Two folding-door leaves meet with a 6 mm gap, and a seal is needed on each leaf's edge, indoors, between the middle and the top hinge. The hinges leave 493 mm free. The two seals press on each other when the leaves are shut, and must part cleanly as the leaves fold. Each sits in a groove whose floor is 14 mm in from the leaf's edge. Measured from the indoor face, the groove runs from 2 mm to a nib at 15.7 mm; the nib stands 9 to 10.5 mm deep, and behind it the groove widens to 16.5 mm. The leaf's 2 mm indoor flange borders the gap. Shutting must stay light. The need is 4,000 a year.

Two soft faces that meet in the middle of the gap will part without rubbing, so each leaf gets a hollow strip. It is extruded in EPDM and cut square to 493 mm, which fills the space between the hinges.

The strip stands 5.5 mm out of the leaf's edge, 2.5 mm past the middle of the gap. Shut, each strip is therefore squeezed by 2.5 mm of its 19.5 mm height, or 13 per cent. Its walls are 1.2 mm thick and the inside is empty, which keeps the force low. One outer corner has a 5 mm radius.

Beside the indoor flange, the strip slopes back to 2.5 mm from the edge. That is short of the middle, but only at the indoor face. At the flange's inner side, 2 mm in, the strip still stands 3.7 mm out, or 0.7 mm past the middle. The hollow there is 1 mm wide and takes this up, so the two strips don't jam between the flanges.

At the bottom of the groove, a solid foot 4 mm thick carries a sloping barb, 0.9 mm high. It snaps in behind the nib, so no glue is needed.

The part in FreeCAD (millimetres):

```python
"""Upper seal."""

import math

import FreeCAD as App
import Part
from FreeCAD import Vector

LEAF_T = 64
GAP = 6
WALL = 2
LEDGE = 14
MOUTH = 27
SEAL_SQUEEZE = 2.5
SEAL_WALL = 1.2
SEAL_FOOT = WALL + 0.1, (LEAF_T - MOUTH) / 2 - 3
HINGE_L = 135
FOLD_HINGES = (192, 1199, 1827)
UPPER_SEAL_L = FOLD_HINGES[2] - FOLD_HINGES[1] - HINGE_L  # between the hinges


def seal_foot(length):
    """Snaps into a hinge groove."""
    y0, y1 = SEAL_FOOT
    z = -length / 2
    outline = Part.makePolygon([
        Vector(LEDGE - 4, y0, z),
        Vector(LEDGE, y0, z),
        Vector(LEDGE, y1, z),
        Vector(LEDGE - 3.4, y1 + 0.9, z),
        Vector(LEDGE - 3.4, y1, z),
        Vector(LEDGE - 4, y1, z),
        Vector(LEDGE - 4, y0, z),
    ])
    return Part.Face(outline).extrude(Vector(0, 0, length))


def meeting_seal_section(length):
    """The outline of a strip that stands past the middle of the gap; toward the indoor face it slopes back to just short of it."""
    (y0, y1), top = SEAL_FOOT, -GAP / 2 - SEAL_SQUEEZE
    z = -length / 2
    r = 5
    bend = r * math.sqrt(0.5)
    points = [
        Vector(top, y1 - r, z),
        Vector(top, 5, z),
        Vector(0.5 - GAP / 2, 0, z),
        Vector(-0.1, 0, z),
        Vector(-0.1, y0, z),
        Vector(LEDGE, y0, z),
        Vector(LEDGE, y1, z),
        Vector(top + r, y1, z),
    ]
    edges = [Part.LineSegment(a, b).toShape() for a, b in zip(points, points[1:])]
    middle = Vector(top + r - bend, y1 - r + bend, z)
    edges.append(Part.Arc(points[-1], middle, points[0]).toShape())
    return Part.Face(Part.Wire(edges))


length = UPPER_SEAL_L

section = meeting_seal_section(length)
strip = section.extrude(Vector(0, 0, length))
hollow = section.makeOffset2D(-SEAL_WALL, join=2).extrude(Vector(0, 0, length))

result = strip.cut(hollow).fuse(seal_foot(length)).removeSplitter()
Part.show(result)
```
